Each wheel of a small stretcher trailer turns on a stub at the end of the axle tube. Please design that stub.

Datum is the tube's end. The tube is 30 mm square outside and 26 mm inside, of weldable steel. The bought wheel has two sealed bearings of 20 mm bore in a hub 76 mm long; its tyre is 100 mm wide, centred on the hub. A mudguard's wall stands 1.5 mm outside the datum, and the tyre must run clear of it. The wheel is held on by an M10 screw with a wide washer, and has to turn freely when that screw is tight.

A wheel carries 540 N at rest. The trailer has no springs, so allow four times that on bumps. Wheels are changed in the field. We build 200 stubs a year.

Bumps set the size: 4 × 540 N acts at the hub's middle, 38 mm outside the shoulder. That is 82 N m on a 20 mm journal, or about 105 MPa. S355 stands it and welds to the tube without preheating, which a harder alloy steel would need.

The stub is turned from 45 mm bar in four steps. A 25 mm spigot, 60 mm long, slides into the tube and lines the stub up before welding. A closer one of 25.8 mm can jam: welded tube of this size may be 0.5 mm small outside and 0.2 mm over in each wall, which leaves 25.1 mm, and it has a seam inside. A flat 2 mm deep along the spigot makes room for the seam. In a tube of nominal size the spigot has 0.5 mm of play all round, and the collar's face sets the stub square. The collar is 22 mm long and mostly 30 mm across. That width alone would meet the tube's end only at the middle of each side. The bore's corners reach about 17.6 mm from the axis and such a collar 15 mm, so four gaps of 2.6 mm would stay open and the weld would have no edge all round. The collar's first 5 mm are therefore 45 mm across, which covers the tube's corners and leaves a ledge of almost 3 mm there for a fillet weld. The trailer's leg stands on the tube, flush with its end, and the wide part laps it by 7.5 mm; there the weld follows the collar's rim. The frame's designer is asked to have the leg's seam ground flush at that spot before the stub goes in. The collar also sets the wheel out: the tyre overhangs its hub by 12 mm, so 8.5 mm stay free to the mudguard's wall.

The journal is 19.97 mm across, so the bearings slide on by hand. It is 76.2 mm long, 0.2 mm more than the hub; the washer therefore tightens against the stub and not against the bearings. The M10 thread is 26 mm deep.

CAD program (build123d, mm):

```python
"""Trailer stub."""

from build123d import *

PITCH = {3: 0.5, 4: 0.7, 5: 0.8, 6: 1, 8: 1.25, 10: 1.5, 12: 1.75, 16: 2}
LEAD_IN = 1
TRAILER_WHEEL = dict(d=400, width=100, bead=202, rim=62, lip=13, hub=76, shoulder=44, grooves=6)  # 4.00-8
JOURNAL_D = 19.97
END_PLAY = 0.2
AXLE_TAP = 26
TUBE = 30
TUBE_WALL = 2
STUB_SPIGOT_L = 60
STUB_SPIGOT_D = TUBE - 2 * TUBE_WALL - 1  # it passes the narrowest welded tube, 25.1 inside
SEAM_FLAT = 2  # deep, for the seam inside the tube
STUB_COLLAR_L = 22
STUB_FLANGE_D = 45  # it covers the square tube's corners and carries the weld
STUB_FLANGE_T = 5
CUT = Mode.SUBTRACT


def outline(points, r=0):
    with BuildSketch() as sketch:
        with BuildLine():
            Polyline(*points, close=True)
        make_face()
        if r:
            fillet(sketch.vertices(), r)
    return sketch.sketch


def stepped(steps, start=0):
    """Radius and height along a turned piece of these diameters and lengths, with a lead-in at both ends."""
    points, z = [], start
    for d, length in steps:
        points += [(d / 2, z), (d / 2, z + length)]
        z += length
    first, last = points[0][0], points[-1][0]
    return [(first - LEAD_IN, start), (first, start + LEAD_IN), *points[1:-1], (last, z - LEAD_IN), (last - LEAD_IN, z)]


def half_section(profile):
    return Plane.XZ * outline([(0, profile[0][1]), *profile, (0, profile[-1][1])])


def tapped(d, depth):
    """A blind tapped hole from z = 0 downward, drilled three pitches deeper than its thread."""
    core, floor = (d - PITCH[d]) / 2, -depth - 3 * PITCH[d]
    with BuildPart() as hole:
        revolve(outline([(0, 0), (0, floor - 0.6 * core), (core, floor), (core, -depth), (d / 2, -depth), (d / 2, 0)]).rotate(Axis.X, 90), Axis.Z)
    return hole.part


TRAILER_STUB = stepped([(STUB_SPIGOT_D, STUB_SPIGOT_L), (STUB_FLANGE_D, STUB_FLANGE_T), (TUBE, STUB_COLLAR_L - STUB_FLANGE_T), (JOURNAL_D, TRAILER_WHEEL["hub"] + END_PLAY)], -STUB_SPIGOT_L)
profile = TRAILER_STUB

with BuildPart() as axle:
    revolve(half_section(profile), Axis.Z)
    with Locations((0, 0, profile[-1][1])):
        add(tapped(10, AXLE_TAP), mode=CUT)
    with Locations((STUB_SPIGOT_D / 2 - SEAM_FLAT, 0, -STUB_SPIGOT_L)):  # the flat is turned toward the tube's seam
        Box(TUBE, TUBE, STUB_SPIGOT_L, align=(Align.MIN, Align.CENTER, Align.MIN), mode=CUT)

result = axle.part
```
